- Carries one swinging jaw of a small gripper. Each gripper has two, so 1,600 are needed a year.
- Datum: the middle of the pin's length, on its axis.
- Jaw: 7.5 mm wide with a 3 mm bore, centred on the datum. The pin turns with the jaw.
- An M3 set screw in the jaw, with a 2 mm tip, reaches to 1 mm from the axis at mid-length. It stands square to the pin, with its centreline 0.6 mm to one side of the pin's axis.
- Housing: two hard-anodised cheeks, from 3.8 to 7.5 mm each side of the datum, with bores of about 2.975 mm after coating. The pin turns in them through 20° and must not stand out.
- It is pushed in from one side, then turned to suit the screw.
- Load: up to 120 N across the axis; greased.

Hard-anodised bores wear a soft pin, so this one is 100Cr6, hardened through and ground. The blank is turned from bar and its flat is milled while soft.

A single diameter of 2.94 mm passes through jaw and cheeks and leaves about 0.035 mm of play in the bores. The length is 14.6 mm, which keeps each end 0.2 mm below the housing's face. Each cheek carries about 3.2 mm of full diameter, so 60 N a side presses with 60 / (2.94 × 3.2) = 6 MPa.

The flat lies 1 mm from the axis and is 3.3 mm long. The set screw seats in it, which locks the pin to the jaw and stops it sliding out. The flat is 2.15 mm wide, so the offset tip overhangs one edge by about 0.5 mm, but still bears on both sides of the axis. A driver slot, 1 mm wide and 0.6 mm deep, in one end turns the flat toward the screw.

The part in CadQuery (millimetres):

```python
"""Pivot pin."""

import cadquery as cq

EDGE = 0.3  # edge break
BODY_T = 15
PIVOT_D = 3
DRIVER_SLOT = 1
AXLE_D, AXLE_L = PIVOT_D - 0.06, BODY_T - 0.4  # 0.035 of play is left in the anodised cheeks
FLAT_W, FLAT_AT = 3.3, 1  # the set screw's seat
AXLE_SLOT_DEPTH = 0.6  # a driver turns the flat toward the screw


pin = cq.Workplane("XY").cylinder(AXLE_L, AXLE_D / 2).faces("|Z").edges().chamfer(EDGE)

flat = (
    cq.Workplane("XY")
    .box(AXLE_D, AXLE_D, FLAT_W, centered=(True, False, True))
    .translate((0, -FLAT_AT - AXLE_D, 0))
)
slot = cq.Workplane("XY", origin=(0, 0, AXLE_L / 2)).box(PIVOT_D, DRIVER_SLOT, 2 * AXLE_SLOT_DEPTH)

result = pin.cut(flat).cut(slot)
```
